A vertical slide is pulled by an endless toothed belt, and this piece fastens the belt to it.

The belt has round teeth at 2 mm pitch, is 6 mm wide, and is 0.63 mm thick between teeth that stand 0.7 mm high. Its smooth back lies on a flat steel plate, which is your datum, z = 0. Two M3 threads, 12 mm apart along the belt, lie behind that plate, 7.5 mm to one side of the belt's middle.

The pull is 45 N in normal running and 80 N at peak, in both directions, and the belt must not creep, since position is read at the motor. It has to go on with the belt already in place round its pulleys. We build 4,000 slides a year, with one clamp each.

Friction alone could creep, so the clamp engages the teeth. Nine ribs fill the gaps between them. At 80 N, the shear at their roots is about 80 / (9 x 1.0 x 6.2) = 1.4 MPa.

Ribs this fine, 0.56 mm at the tip, suit a mould better than a cutter. PBT-GF30 is stiff and holds its size.

The clamp is 22 mm long, 14.6 wide and 4 thick. A heel beside the belt stands on the steel plate, so the screws close on a solid stop. The ribs' tips end 0.58 mm above the plate, which squeezes the belt by 0.05 mm however hard the screws are turned. The side away from the heel is open, so the clamp goes over a belt that is already fitted.

The tool parts at the ribs' roots, and the ribs taper toward their tips, so they release.

The part in CadQuery (millimetres):

```python
"""Belt clamp. z = 0 is its heel on the steel plate; x runs from the screws across the belt."""

import cadquery as cq

PITCH, BELT_W, BELT_BACK, BELT_LAND = 2, 6, 0.376, 0.254  # GT2
LIFT_BELT_Y = 67
CLAMP_L = 22
CLAMP_T = 4
CLAMP_SCREW_Y = 59.5
CLAMP_SCREW_PITCH = 12
CLEAR_M3 = 3.4


def pad(x0, x1, z0, z1):
    return (
        cq.Workplane("XY", origin=(x0, 0, z0))
        .box(x1 - x0, CLAMP_L, z1 - z0, centered=(False, True, False))
        .edges("|Z")
        .fillet(0.5)
    )


def belt_ribs(origin, count):
    """Ribs that sit between a belt's teeth; the plane's x runs along the belt, its y away from the belt's land."""
    ribs = cq.Workplane("YZ", origin=origin)
    for k in range(count):
        u = (k - (count - 1) / 2) * PITCH
        ribs = ribs.polyline([(u - 0.28, 0), (u + 0.28, 0), (u + 0.58, 1.1), (u - 0.58, 1.1)]).close()
    return ribs.extrude(BELT_W + 0.2)


belt, land = LIFT_BELT_Y - CLAMP_SCREW_Y, BELT_BACK + BELT_LAND - 0.05
clamp = (
    pad(-4, belt + BELT_W / 2 + 0.1, land + 0.8, CLAMP_T)
    .union(pad(-4, belt - BELT_W / 2 - 0.5, 0, land + 0.8))
    .union(belt_ribs((belt - BELT_W / 2 - 0.1, 0, land), 9))
    .cut(
        cq.Workplane("XY")
        .pushPoints([(0, -CLAMP_SCREW_PITCH / 2), (0, CLAMP_SCREW_PITCH / 2)])
        .circle(CLEAR_M3 / 2)
        .extrude(5)
    )
)

result = clamp
```
